This is the frame and cylinder of a pneumatic panel gripper, 1,500 a year. From the centre of its rear face, a 31.8 mm piston, 8.5 mm thick with its bumper, travels 23.3 mm from 8.6 mm up; its 10 mm rod moves a 6 mm cross pin from 60 to 83.3 mm, steered by a 9.92 mm wide steel block at each end, and two jaws, 24.2 mm thick together, swing 75° each on an 8 x 40 mm pin at 97.5 mm. A 34.9 mm plug with circlip closes the rear, a pressed 3.5 mm ball closes the air passage beside it, M6 screws enter there on 35 x 29 mm, bracket studs need 8.5 mm seats 33 mm apart at 40 mm, and edge plates take M6 screws at 93.5 mm (±12.7) and 75.5 mm (−12.7); loads are 7 bar from two 1/8 NPT ports, 1.75 kN per pivot seat and 1.26 kN per block.

Cylinder and fork share one block, so bore and jaws need no joint between them. I mill it from 2 inch square 7075-T6 bar and hard anodise it, because piston seal and guide blocks rub on it. Bore and rod guide are cut in one set-up.

The 32 mm bore leaves 5 mm walls in the 42 mm thickness: 0.7 × 32/(2 × 5) = 2.2 MPa. The fork is 24.5 mm wide, which gives the jaws 0.3 mm of end play and leaves 8.75 mm walls. Guide slots 10 mm wide, 9.97 mm once anodised, give the blocks 0.05 mm of play. The rod's hole is 10.2 mm, so the blocks take the side load first.

The ports lie beside the bore. One opens into its front end; the other feeds the rear through a 3.3 mm drilled passage. Orifices of 1.0 and 1.1 mm slow the piston. The thinnest wall, between port floor and bore, is 0.8 mm.

The part in CadQuery (millimetres):

```python
"""Body."""

import math
import cadquery as cq

M6 = 6
M6_CORE = 5
CARBIDE_POINT = 140  # drill point
LEAD = 0.4  # lead-in chamfers
BORE = 32
STROKE = 23.3  # sweeps 18.7 cm3 opening and 16.9 cm3 closing
PIVOT_Z = 97.5
PIVOT_SEAT_D = 8.05  # 8.02 once hard anodised: the pivot pin is a push fit in both fork walls, and the impact plates trap it
CAM_SHUT = 37.5  # pivot to cam pin with the jaws shut
CAM_PIN_Z = PIVOT_Z - CAM_SHUT
BODY_W, BODY_T, BODY_L = 48.5, 42, 112
WAIST_Z, WAIST_L, WAIST_W, WAIST_R = 70, 7, 43.5, 10
FRONT_Z, FRONT_ANGLE, FRONT_R = 100, 30, 5
FORK_GAP, FORK_Z = 24.5, 48.5
NECK_D, NECK_Z0, NECK_Z1, NECK_R = 48.6, 12.3, 30, 0.8  # round corner reliefs
REAR_PITCH_X, REAR_PITCH_Y = 35, 29
REAR_THREAD_L, REAR_DRILL_L = 12.3, 17
SIDE_PITCH, SIDE_Z, SIDE_D = 33, 40, 8.5  # locating seats for a side bracket, in the front face
SIDE_DEPTH = 8
SIDE_RECESS_L, SIDE_RECESS_DEPTH = 10.5, 2
GUIDE_W, GUIDE_OVERRUN = 10, 3  # slots for the sliders
GUIDE_Z = CAM_PIN_Z + STROKE / 2
GUIDE_L = STROKE + 2 * GUIDE_OVERRUN + GUIDE_W
PLATE_PITCH, PLATE_SCREW_Z, PLATE_SCREW_STEP = 25.4, 93.5, 18
PLATE_SCREWS = [(-PLATE_PITCH / 2, PLATE_SCREW_Z), (PLATE_PITCH / 2, PLATE_SCREW_Z), (-PLATE_PITCH / 2, PLATE_SCREW_Z - PLATE_SCREW_STEP)]
PLUG_SEAT_D, PLUG_SEAT_L = 35, 7.7
CLIP_GROOVE_D, CLIP_GROOVE_W, CLIP_Z = 37, 1.6, 1.6  # DIN 472, 35 x 1.5
BORE_LEAD, SEAL_LEAD_ANGLE = 1, 30  # length of the lead-ins that seals pass, and slope of the piston seal's
PLUG_LEAD_ANGLE = 20  # ISO 3601-2; the plug's O-ring is led in at the mouth, and again where it leaves the circlip's groove
ROD_GUIDE_D = 10.2  # greased, behind the seal; it has more play than the sliders, so that they take the side load
GLAND_D, GLAND_L, GLAND_LIP_D, GLAND_LIP_L = 14, 3.1, 12.5, 1  # groove for the rod seal, whose wiper lies flush with the fork's floor
GLAND_TOP = FORK_Z - GLAND_LIP_L
PORT_D = 10.24
PORT_TAPER = 16
PORT_CORE, PORT_THREAD_L, PORT_DEPTH = 8.6, 8, 9.45  # a fitting is hand tight at 4.1 and wrench tight by 6.9
PORT_END_D = PORT_D - PORT_THREAD_L / PORT_TAPER
PORT_X = (SIDE_PITCH / 2, -SIDE_PITCH / 2)  # opening and closing port
PASSAGE_D, PASSAGE_X, PASSAGE_Y, PASSAGE_L = 3.3, 19.5, 8.5, 38.8  # drilled from the rear face, it leads the opening air behind the piston
BALL_SEAT_D = 3.42
BALL_SEAT_L = 3
FEED_D, FEED_W, FEED_AT, FEED_Z = 12, 1.5, (14, 4.7), 6.7  # a crescent above the plug's seal opens the passage into the bore
ORIFICE_D, ORIFICE_AT = (1.1, 1), ((PASSAGE_X, 38.2), (-13.5, 39.8))  # in the ports' floors; they slow a stroke to 0.18 s, so the jaws don't slam
ORIFICE_END = 7.5  # from the mid plane
CLIP_T = 1.5
PLUG_T = 4.5
PLUG_Z = CLIP_Z + CLIP_T
PLUG_NOSE_L = 1
PISTON_T = 7.5
PISTON_Z = PLUG_Z + PLUG_T + PLUG_NOSE_L
PAD_T = 1
BORE_END = PISTON_Z + PISTON_T + PAD_T + STROKE
REAR_SCREWS = [(sx * REAR_PITCH_X / 2, sy * REAR_PITCH_Y / 2) for sx in (-1, 1) for sy in (-1, 1)]


def tan(degrees):
    return math.tan(math.radians(degrees))


def point_length(d):
    return d / 2 / tan(CARBIDE_POINT / 2)


def turned(points):
    """A round piece from its half section, given as (radius, height)."""
    return cq.Workplane("XZ").polyline(points).close().revolve(360, (0, 0, 0), (0, 1, 0)).val()


def stepped_hole(d, thread_l, core, drill_l):
    """A blind thread or reamed seat with its core hole and drill point, from z = 0 upward."""
    return turned([(0, 0), (d / 2, 0), (d / 2, thread_l), (core / 2, thread_l), (core / 2, drill_l), (0, drill_l + point_length(core))])


def lead_in(d, size=LEAD):
    """The chamfer at the mouth of a hole that runs from z = 0 upward."""
    return cq.Solid.makeCone(d / 2 + size, d / 2 - size, 2 * size)


def placed(tool, plane, points):
    """Copies of the tool at points of a plane."""
    return cq.Workplane(plane).pushPoints(points).eachpoint(lambda place: tool.moved(place), True)


def body_outline():
    front_x = WAIST_W / 2 - (BODY_L - FRONT_Z) * tan(FRONT_ANGLE)
    half = [(BODY_W / 2, 0), (BODY_W / 2, WAIST_Z), (WAIST_W / 2, WAIST_Z + WAIST_L), (WAIST_W / 2, FRONT_Z), (front_x, BODY_L)]
    return (
        cq.Sketch()
        .polygon([*half, *[(-x, z) for x, z in reversed(half)], half[0]])
        .vertices(">Y").fillet(FRONT_R)
        .reset()
        .vertices(">>Y[2]").fillet(WAIST_R)
        .reset()
    )


lead, plug_lead, groove_end = BORE_LEAD * tan(SEAL_LEAD_ANGLE), BORE_LEAD * tan(PLUG_LEAD_ANGLE), CLIP_Z + CLIP_GROOVE_W
cylinder = turned([
    (0, 0), (PLUG_SEAT_D / 2 + plug_lead, 0), (PLUG_SEAT_D / 2, BORE_LEAD), (PLUG_SEAT_D / 2, CLIP_Z),
    (CLIP_GROOVE_D / 2, CLIP_Z), (CLIP_GROOVE_D / 2, groove_end), (PLUG_SEAT_D / 2 + plug_lead, groove_end), (PLUG_SEAT_D / 2, groove_end + BORE_LEAD),
    (PLUG_SEAT_D / 2, PLUG_SEAT_L), (BORE / 2 + lead, PLUG_SEAT_L), (BORE / 2, PLUG_SEAT_L + BORE_LEAD), (BORE / 2, BORE_END),
    (ROD_GUIDE_D / 2 + LEAD, BORE_END), (ROD_GUIDE_D / 2, BORE_END + LEAD), (ROD_GUIDE_D / 2, GLAND_TOP - GLAND_L),
    (GLAND_D / 2, GLAND_TOP - GLAND_L), (GLAND_D / 2, GLAND_TOP), (GLAND_LIP_D / 2, GLAND_TOP), (GLAND_LIP_D / 2, FORK_Z), (0, FORK_Z)])
rear_thread = stepped_hole(M6, REAR_THREAD_L, M6_CORE, REAR_DRILL_L)
passage = stepped_hole(BALL_SEAT_D, BALL_SEAT_L, PASSAGE_D, PASSAGE_L)
port = turned([
    (0, 0), (PORT_D / 2, 0), (PORT_END_D / 2, PORT_THREAD_L), (PORT_CORE / 2, PORT_THREAD_L), (PORT_CORE / 2, PORT_DEPTH), (0, PORT_DEPTH)])
rear = cq.Plane.XY()
front, back = (cq.Plane((0, side * BODY_T / 2, 0), (side, 0, 0), (0, -side, 0)) for side in (-1, 1))

fork = cq.Workplane("XY", origin=(0, 0, FORK_Z)).box(BODY_W, FORK_GAP, BODY_L, centered=(True, True, False))
neck = (
    cq.Workplane("XY", origin=(0, 0, NECK_Z0))
    .circle(BODY_W)
    .circle(NECK_D / 2)
    .extrude(NECK_Z1 - NECK_Z0)
    .edges("%CIRCLE").fillet(NECK_R)
)
body = cq.Workplane("XZ", origin=(0, BODY_T / 2, 0)).placeSketch(body_outline()).extrude(BODY_T)
body = body.cut(fork).cut(neck).cut(cq.Workplane(obj=cylinder))
body = body.cut(placed(rear_thread, rear, REAR_SCREWS))

fork_holes = (  # through both fork walls
    cq.Workplane("XZ", origin=(0, BODY_T, 0))
    .moveTo(0, PIVOT_Z).circle(PIVOT_SEAT_D / 2)
    .moveTo(0, GUIDE_Z).slot2D(GUIDE_L, GUIDE_W, 90)
    .pushPoints(PLATE_SCREWS).circle(M6 / 2)
    .extrude(2 * BODY_T)
)
guide_mouths = cq.selectors.BoxSelector(
    (-GUIDE_W, -BODY_T, GUIDE_Z - GUIDE_L / 2 - LEAD), (GUIDE_W, BODY_T, GUIDE_Z + GUIDE_L / 2 + LEAD))
body = body.cut(fork_holes).faces("<Y or >Y").edges(guide_mouths).chamfer(LEAD)  # leads the slider in
for broad_face in (front, back):
    body = body.cut(placed(lead_in(PIVOT_SEAT_D), broad_face, [(0, PIVOT_Z)]))

# bracket seats
seats = [(-SIDE_PITCH / 2, SIDE_Z), (SIDE_PITCH / 2, SIDE_Z)]
body = body.cut(cq.Workplane(front).pushPoints(seats).slot2D(SIDE_RECESS_L, SIDE_D, 90).extrude(SIDE_RECESS_DEPTH))
body = body.cut(cq.Workplane(front).pushPoints(seats).circle(SIDE_D / 2).extrude(SIDE_DEPTH))

# air ports
ports = [(x, SIDE_Z) for x in PORT_X]
body = body.cut(placed(port, back, ports)).cut(placed(lead_in(PORT_D), back, ports))
for d, place in zip(ORIFICE_D, ORIFICE_AT):  # into the passage, and into the bore's front end
    body = body.cut(cq.Workplane(back).moveTo(*place).circle(d / 2).extrude(BODY_T / 2 - ORIFICE_END))
body = body.cut(placed(passage, rear, [(PASSAGE_X, PASSAGE_Y)]))
body = body.cut(placed(lead_in(BALL_SEAT_D, LEAD / 2), rear, [(PASSAGE_X, PASSAGE_Y)]))
body = body.cut(cq.Workplane("XY", origin=(*FEED_AT, FEED_Z)).circle(FEED_D / 2).extrude(FEED_W))

result = body
```
